A hinged arch over each rotor support of a balancing machine carries an adjustable hold-down bar between two side plates, and this is the plate that faces the rotor. From the midpoint between the support's uprights, level with their tops, the 10 mm hinge pin lies 180 mm to the rear and 21 up, the latch hook's 10 mm pin 184 to the front and 43 up, and the bar's clamping bolt, with a 10 mm square neck, 176 up in the middle; the uprights' tops reach from 125 to 202 mm to each side, rollers fill 101.5 mm to each side, and the bar's foot rises to 136 mm. Six 5 mm rivets join the two side plates through the spacers between them: on each side one lies 165 mm out and 78 up, one 150 out and 122 up, and one 75 out and 178 up. The bar is clamped against this plate and a jumping rotor can push it up with 1500 N, the arch swings back by 92° for the crane, and 80 plates a year are needed.

The plate is a beam between two pins 364 mm apart, with at most 1500 N near its middle: 1500 x 180 x 184 / 364 = 136,000 N mm. The crown is 60 mm high and 4 mm thick, and with the bolt's hole it keeps 2390 mm³, so the stress is 57 MPa. S355 plate carries that easily, and laser cutting gives the whole outline at once; the pin holes are then reamed.

The crown's underside lies 146 mm up, 10 mm above the bar's raised foot. The limbs are 70 mm wide and start 130 mm from the middle, outside the rollers. The front one stands on its upright.

The rear heel has a 20 mm radius about the hinge pin, so it clears the upright by 1 mm as it swings. A 10.5 mm square hole stops the bolt from turning, and the clamp needs only one hand. Six 5.2 mm holes take the arch's rivets.

The model, in OpenSCAD:

```openscad
// Arch plate, drawn flat: x points to the rear and y up, from the midpoint
// between the uprights, level with their tops; z = 0 is the middle of its thickness.

$fn = 96;

CLAMP_SLOT = 10.5;
ARCH_T = 4;
ARCH_KNEE = [200, 111];
ARCH_CROWN = [102, 206];
ARCH_KNEE_IN = [130, 98];
ARCH_CROWN_IN = [74, 146];
ARCH_PIN = [180, 21];
ARCH_PIN_D = 10;
ARCH_HEEL_R = 20;
ARCH_RIVETS = [[165, 78], [150, 122], [75, 178]];
ARCH_RIVET_HOLE = 5.2;
ARCH_CLAMP_H = 176;
HOOK_PIN = [-184, 43];

function reversed(points) = [for (i = [len(points) - 1 : -1 : 0]) points[i]];

// A whole outline from the half that lies on the positive side.
function mirrored(half) = concat(half, [for (p = reversed(half)) [-p[0], p[1]]]);

module drill(d, places) {
    for (p = places)
        translate(p) circle(d = d);
}

module arch_outline() {
    // The rear foot has a round heel.
    heel = [for (a = [0 : -3.75 : -90])
        [ARCH_KNEE[0] - ARCH_HEEL_R, ARCH_PIN[1]] + ARCH_HEEL_R * [cos(a), sin(a)]];
    rear = concat(heel, [[ARCH_KNEE_IN[0], ARCH_PIN[1] - ARCH_HEEL_R]]);
    front = [[-ARCH_KNEE_IN[0], 0], [-ARCH_KNEE[0], 0]];
    polygon(concat(
        rear,
        mirrored([ARCH_KNEE_IN, ARCH_CROWN_IN]),
        front,
        reversed(mirrored([ARCH_KNEE, ARCH_CROWN]))
    ));
}

module arch_side() {
    difference() {
        arch_outline();
        drill(ARCH_PIN_D, [ARCH_PIN, HOOK_PIN]);
        drill(ARCH_RIVET_HOLE, mirrored(ARCH_RIVETS));
    }
}

linear_extrude(height = ARCH_T, center = true)
    difference() {
        arch_side();
        translate([0, ARCH_CLAMP_H]) square(CLAMP_SLOT, center = true);
    }
```
